Design the intermediate gear between the drive pinion and the wheel gear of a pool cleaner. There are four in each machine, so 40,000 a year.

Its neighbours are straight-toothed, module 2, 20° pressure angle, 12 mm wide. Their teeth are moulded with 0.5° of draft on each flank and are thinnest at the outer side. The pinion has 17 teeth at a centre distance of 48 mm, the wheel gear 34 teeth at 65 mm. The gear turns on a fixed plastic post, tapered from 10.04 mm at the gear's inner side to 9.83 mm at its outer side. Shoulders leave 13 mm along the post.

The pinion turns at 60 rpm in both directions with up to 3 N m, all of which can pass through one gear when a wheel jams. Everything runs in pool water with some fine sand, and nobody will ever grease it.

Both centre distances leave a pitch radius of 31 mm, so the gear has 31 teeth. At 3 N m the pinion pushes with 3 / 0.017 = 176 N. Spread over the whole 12 mm face that is about 20 MPa at the tooth root, which acetal carries in both directions. To spread it so, this gear's 0.5° of tooth draft runs against its neighbours', with the teeth thickest at the outer side; the flanks then lie parallel in both meshes. Drafted like its neighbours, it would meet them at the inner end and stand 0.2 mm off at the outer. If the load fell evenly to nothing there, the inner end would see twice the mean, about 40 MPa, which is too much for acetal in repeated reversal. The gear also slips onto its post the wrong way round, which would bring that back, so a pip on the web marks the outer side. Acetal also runs dry on plastic and, unlike nylon, hardly swells in water.

Sand decides the fits. The teeth are thinned to give 0.4 mm of backlash in each mesh, and the opposed drafts add 0.2 mm, so it is 0.6 mm all along. The bore is 10.5 mm at the inner side and 10.3 at the outer, so it follows the post's taper with about 0.5 mm of play all along. In length the gear has 1 mm to spare.

A solid disc would shrink unevenly in the mould and spoil the teeth. I core it from both sides to a 3 mm web in the middle, with a rim about 2.5 mm thick under the teeth and a 15 mm hub at full width.

The part in CadQuery (millimetres):

```python
"""Idler."""

import math
import cadquery as cq

THICK = 3
DRAFT = 1
PLAY = 0.3  # wet plastic journals pass grit
MODULE = 2
FACE = 12
PRESSURE = math.radians(20)
BACKLASH = 0.4
IDLER_T = 31
STUD = 10


def slope(angle):
    return math.tan(math.radians(angle))


def polar(r, angle):
    return r * math.cos(angle), r * math.sin(angle)


def post(d, root, tip, at=(0, 0), draft=DRAFT):
    """A round boss or core pin along z: d across at its tip, wider at its root."""
    high = abs(tip - root)
    cone = cq.Solid.makeCone(d / 2 + high * slope(draft), d / 2, high, cq.Vector(*at, root), cq.Vector(0, 0, math.copysign(1, tip - root)))
    return cq.Workplane(obj=cone)


def root_r(teeth, module=MODULE, shift=0):
    return module * (teeth / 2 - 1.25 + shift)


def toothed(teeth, start, end, module=MODULE, shift=0):
    """Involute teeth along z, drafted toward their end; a tooth lies on +x."""
    pitch = module * teeth / 2
    base, root, tip = pitch * math.cos(PRESSURE), root_r(teeth, module, shift), pitch + (1 + shift) * module
    involute = lambda r: math.tan(math.acos(base / r)) - math.acos(base / r)
    half = lambda r: (module * (math.pi + 4 * shift * math.tan(PRESSURE)) - BACKLASH) / (4 * pitch) + involute(pitch) - involute(max(r, base))
    foot = max(base, root + 0.4 * module)
    at = lambda r, side, k: polar(r, 2 * math.pi * k / teeth + side * half(r))

    plane = cq.Plane(origin=(0, 0, start), xDir=(1, 0, 0), normal=(0, 0, math.copysign(1, end - start)))
    gear = cq.Workplane(plane).moveTo(*at(foot, -1, 0))
    for k in range(teeth):
        gear = (
            gear.threePointArc(at((foot + tip) / 2, -1, k), at(tip, -1, k))
            .lineTo(*at(tip, 1, k))
            .threePointArc(at((foot + tip) / 2, 1, k), at(foot, 1, k))
        )
        for s in (-1, 1):
            gear = gear.lineTo(*polar(root, 2 * math.pi * (k + 0.5) / teeth + s * 0.425 * module / root))
        if k < teeth - 1:
            gear = gear.lineTo(*at(foot, -1, k + 1))
    return gear.close().extrude(abs(end - start), taper=0.5)


def recess(root, hub, face, floor):
    """Cores a gear out between its rim and its hub."""
    return post(2 * root - 5, face, floor).cut(post(hub, floor, face))


def gear_blank(teeth, hub):
    """Teeth on a rim, a web in the middle and a hub."""
    gear = toothed(teeth, FACE, 0)  # thickest at the outer side, where the neighbours' teeth are thinnest
    for face, floor in ((-0.1, (FACE - THICK) / 2), (FACE + 0.1, (FACE + THICK) / 2)):
        gear = gear.cut(recess(root_r(teeth), hub, face, floor))
    return gear


result = (
    gear_blank(IDLER_T, STUD + 5)
    .union(post(3, FACE / 2, (FACE + THICK) / 2 + 1, (17, 0)))  # a pip marks the outer side
    .cut(post(STUD + PLAY, -1, FACE + 1, draft=0.5))
)
```
